- This plate hangs one side of a folding mast's cradle on its pivot. The mast swings through 61 degrees.
- Datum: the pivot axis, with "up" along the mast and "ahead" toward its tools.
- Pivot pin: 50 mm shoulder, neck 39.9 in diameter and 23 long, then an M36 thread with a nut that clamps the plate.
- The cradle's flat side wall starts 80 below the axis and runs far up. Its flat begins 76 ahead; a guide plate overhangs it from 167 ahead.
- With the mast folded, the deck's front edge lies 163 up and 26 behind the axis.
- The pivots on both sides must share one axis.
- Load: 30 kN in any direction, with jolts on the trailer.
- 80 a year, for outdoor use.

The clamped neck sets the thickness: 25 mm plate lets the nut bear on the ear and not on the pin's 23 mm neck. At 30 kN the 40 mm bore, which bears on those 23 mm, sees only 33 MPa.

I cut the ear from S355 by laser. A 68 mm radius surrounds the pivot, and the plate widens from there over the cradle's wall, from 80 below the axis to about 187 above it. That spreads the load over a long weld. The front edge stops at 150 ahead, which leaves 17 mm under the guide plate for the weld.

The rear edge runs straight from the pivot's round to the upper end. Folded, it passes the deck's edge with about 48 mm to spare.

Both bores are cut undersize and bored in line once the ears are welded on.

The part in build123d (millimetres):

```python
"""Cradle ear, drawn flat with the pivot axis at the origin: x runs up the mast, y ahead."""

import math
from functools import cache
from itertools import pairwise
from typing import NamedTuple
from build123d import *

PIVOT_NECK = 40
EAR_T = 25


class Round(NamedTuple):
    """A circle that an outline wraps round."""
    x: float
    y: float
    r: float


def profile(points):
    """A sketch through corners (x, y), rounded corners (x, y, radius) and Rounds."""
    spots = [Vector(p[0], p[1]) for p in points]
    sense = math.copysign(1, sum(a.cross(b).Z for a, b in pairwise(spots + spots[:1])))
    circles = []
    for i, p in enumerate(points):
        if len(p) == 2 or isinstance(p, Round):
            circles.append((spots[i], sense * p[2] if len(p) == 3 else 0))
            continue
        back, on = (spots[i - 1] - spots[i]).normalized(), (spots[(i + 1) % len(spots)] - spots[i]).normalized()
        circles.append((spots[i] + (back + on) * (p[2] / abs(on.cross(back).Z)), math.copysign(p[2], on.cross(back).Z)))
    runs = []
    for (a, ra), (b, rb) in pairwise(circles + circles[:1]):
        way = (b - a).normalized().rotate(Axis.Z, -math.degrees(math.asin((rb - ra) / (b - a).length)))
        out = Vector(way.Y, -way.X)
        runs.append((a + out * ra, b + out * rb, way))
    edges = []
    for (start, end, way), (following, _, _) in pairwise(runs + runs[:1]):
        edges.append(Edge.make_line(start, end))
        if (following - end).length > 1e-6:
            edges.append(Edge.make_tangent_arc(end, way, following))
    return Face(Wire(edges))


def slab(points, thickness, on=Plane.XY, mode=Mode.ADD):
    return extrude(on * profile(points), thickness, dir=on.z_dir, mode=mode)


def holes(d, points, on=Plane.XY, reach=500):
    with Locations(*[on.location * Pos(*p) for p in points]):
        Cylinder(d / 2, 2 * reach, mode=Mode.SUBTRACT)


@cache
def make_cradle_ear():
    with BuildPart() as part:
        slab([Round(0, 0, 68), (-80, -10, 15), (-80, 150), (150, 150, 20), (190, 100, 20), (165, 30, 20)], EAR_T)
        holes(PIVOT_NECK, [(0, 0)])
    return part.part


result = make_cradle_ear()
```
